Grippers and other tools bolt to this end piece of a 5 kg robot arm, which also houses a small circuit board. Its outer face, the datum, follows ISO 9409-1-50-4-M6: four M6 threads on a 50 mm circle, a 6 mm dowel hole at 45° to them, a 31.5 mm recess and a 63 mm spigot. Behind it, the arm's tool body ends 28 mm from the datum in a 69.96 mm spigot 3.2 mm long, with twelve M2.5 screws on a 62 mm circle. The board is 53 mm across, has two holes on a 46 mm circle, and needs 2 mm free below its middle and 12 mm above. An M8 panel socket points outward on the dowel's side, 22 mm from the datum, and screws into the wall with an M8 x 1 thread 8 mm long. Keep the outside within 76 mm. A stop can twist the part with 30 N m; 3,000 are made a year.

The M6 threads and the board compete for the same depth. The threads are 7.5 mm deep, with drill points at 9.5 mm. The board therefore rests on a ledge 13.5 mm from the tool face, which leaves 4 mm of metal over the holes. Only inside 41 mm, clear of the M6 circle, does the pocket go 2.5 mm deeper for the parts under the board. The floor over the 8 mm recess is then 3 mm thick.

Above the ledge a 55 mm room gives the board 1 mm all round and 12.9 mm of height. The wall outside it takes the twelve M2.5 threads, and a 70 mm bore centres the tool body.

The socket needs a flat seat on a round wall, so its hole gets a 13 mm counterbore. That leaves 8.5 mm of wall, and the socket's thread ends inside it, where no nut can hold it. The hole, drawn plain at 8 mm, is therefore drilled 7 mm and tapped M8 x 1 right through.

6061-T6 is turned to 75 mm outside, drilled, reamed and anodised. Recess, spigot and dowel hole are held to H7 and h7.

The model, in FreeCAD:

```python
"""Tool flange. The origin is on its axis, inside the arm; the outer face, the datum, lies at z = -94 and looks toward -z."""

import math
import FreeCAD as App
import Part
from FreeCAD import Vector

TOOL_LENGTH = 94
COUPLING_PCD = 62  # bayonet coupling
LEAD_IN = 0.5
TOOL_D, TOOL_SEAM_Z, TOOL_SEAT_Z, TOOL_FLOOR_Z = 75, -63, -66, -83
TOOL_PILOT_D = 70
TOOL_ROOM_D = 55
ISO_PCD, ISO_SPIGOT, ISO_RECESS, ISO_PIN = 50, (63, 7), (31.5, 8), 6
TOOL_SOCKET_Z = -72
TOOL_SOCKET_SEAT = 36
TOOL_BOARD_PCD = 46
TOOL_BOARD_Z = -80.5
PITCH = {2.5: 0.45, 6: 1}
UP, DOWN, INWARD = Vector(0, 0, 1), Vector(0, 0, -1), Vector(1, 0, 0)


def polar(r, angle):
    return r * math.cos(math.radians(angle)), r * math.sin(math.radians(angle))


def circle_of(pcd, count, first=0):
    return [polar(pcd / 2, first + 360 * k / count) for k in range(count)]


def section(*corners):
    """Half section of a round piece from corners (diameter, z) or (diameter, z, chamfer)."""
    ends = [Vector(c[0] / 2, 0, c[1]) for c in corners]
    points = []
    for k, corner in enumerate(corners):
        if len(corner) == 3:
            for neighbour in (ends[k - 1], ends[(k + 1) % len(ends)]):
                points.append(ends[k] + (neighbour - ends[k]).normalize() * corner[2])
        else:
            points.append(ends[k])
    return Part.Face(Part.makePolygon(points + [points[0]]))


def tapped(spots, z, d, depth, direction):
    """Threads and their deeper core holes, from the face at z."""
    holes = []
    for x, y in spots:
        holes.append(Part.makeCylinder(d / 2, depth, Vector(x, y, z), direction))
        holes.append(Part.makeCylinder((d - PITCH[d]) / 2, depth + 2 * PITCH[d], Vector(x, y, z), direction))
    return holes


TOOL_SPOTS = circle_of(COUPLING_PCD, 12, 15)
TOOL_REAR_HOLES = tapped(TOOL_SPOTS, TOOL_SEAT_Z, 2.5, 5.5, DOWN) + tapped(circle_of(TOOL_BOARD_PCD, 2, 90), TOOL_BOARD_Z, 2.5, 5.5, DOWN)
ISO_SPOTS, ISO_PIN_SPOT = circle_of(ISO_PCD, 4, 45), (-ISO_PCD / 2, 0)
ISO_HOLES = tapped(ISO_SPOTS, -TOOL_LENGTH, 6, 7.5, UP) + [Part.makeCylinder(ISO_PIN / 2, 6, Vector(*ISO_PIN_SPOT, -TOOL_LENGTH), UP)]
TOOL_SOCKET = Vector(-TOOL_SOCKET_SEAT - 2, 0, TOOL_SOCKET_Z)
SOCKET_HOLES = [Part.makeCylinder(8 / 2, 12, TOOL_SOCKET, INWARD), Part.makeCylinder(13 / 2, 2, TOOL_SOCKET, INWARD)]


def tool_flange_section():
    (spigot, step), (recess, depth), face, ledge = ISO_SPIGOT, ISO_RECESS, -TOOL_LENGTH, TOOL_BOARD_PCD - 5
    return section((0, face + depth), (recess, face + depth), (recess, face, LEAD_IN), (spigot, face, LEAD_IN), (spigot, face + step), (TOOL_D, face + step, 1.5),
                   (TOOL_D, TOOL_SEAM_Z, 0.3), (TOOL_PILOT_D, TOOL_SEAM_Z, LEAD_IN), (TOOL_PILOT_D, TOOL_SEAT_Z), (TOOL_ROOM_D, TOOL_SEAT_Z), (TOOL_ROOM_D, TOOL_BOARD_Z),
                   (ledge, TOOL_BOARD_Z), (ledge, TOOL_FLOOR_Z), (0, TOOL_FLOOR_Z))


flange = tool_flange_section().revolve(Vector(0, 0, 0), Vector(0, 0, 1), 360)
for hole in TOOL_REAR_HOLES + ISO_HOLES + SOCKET_HOLES:
    flange = flange.cut(hole)

result = flange
Part.show(result)
```
